On each side of a quadcopter's camera, a bracket ends in a flat round ear, 26 mm across, with two M2 screw heads on its outer face, 7.5 mm to each side of the centre, each 4 mm across and 1.6 mm high. They are to be hidden and kept from rain and dirt by a cover that adds as little width and weight as possible to the moving bracket. Neighbouring covers on the bracket leave a round space of 26.4 mm for it; it carries no load beyond a finger's touch, and 2,000 are needed a year.

A shallow lid is enough. It is 26 mm across, the size of the ear, which leaves 0.2 mm all round to the neighbouring covers, and only 3 mm high.

Inside, the room is 1.8 to 1.9 mm deep, so the 1.6 mm screw heads clear it. They reach 9.5 mm from the centre, and the room is 11.4 mm in radius at the mouth. That leaves a rim 1.6 mm wide, flat on the ear, to take a line of glue; screws of its own would need covering again. The top is about 1.1 mm thick.

PC-ABS is light, tough and moulds with a clean surface. The side leans in by 0.1 mm for release, the outer edge is rounded, and there is a 0.25 mm dimple at the centre. The mould simply opens and shuts.

CAD program (CadQuery, mm):

```python
"""Ear cap, open toward the ear at z = 0. The mould's gate, not drawn, leaves its mark on the side; the cap is glued on with that mark downward, clear of the neighbouring covers."""

import cadquery as cq

EAR_D = 26

r = EAR_D / 2
cap = (
    cq.Workplane("XZ")
    .polyline([(r - 1.6, 0), (r, 0), (r - 0.1, 3), (1.4, 3), (1, 2.75), (0, 2.75), (0, 1.8), (r - 1.7, 1.9)])
    .close()
    .revolve(360, (0, 0, 0), (0, 1, 0))
    .faces(">Z")
    .edges(cq.selectors.RadiusNthSelector(-1))
    .fillet(0.8)
)

result = cap
```
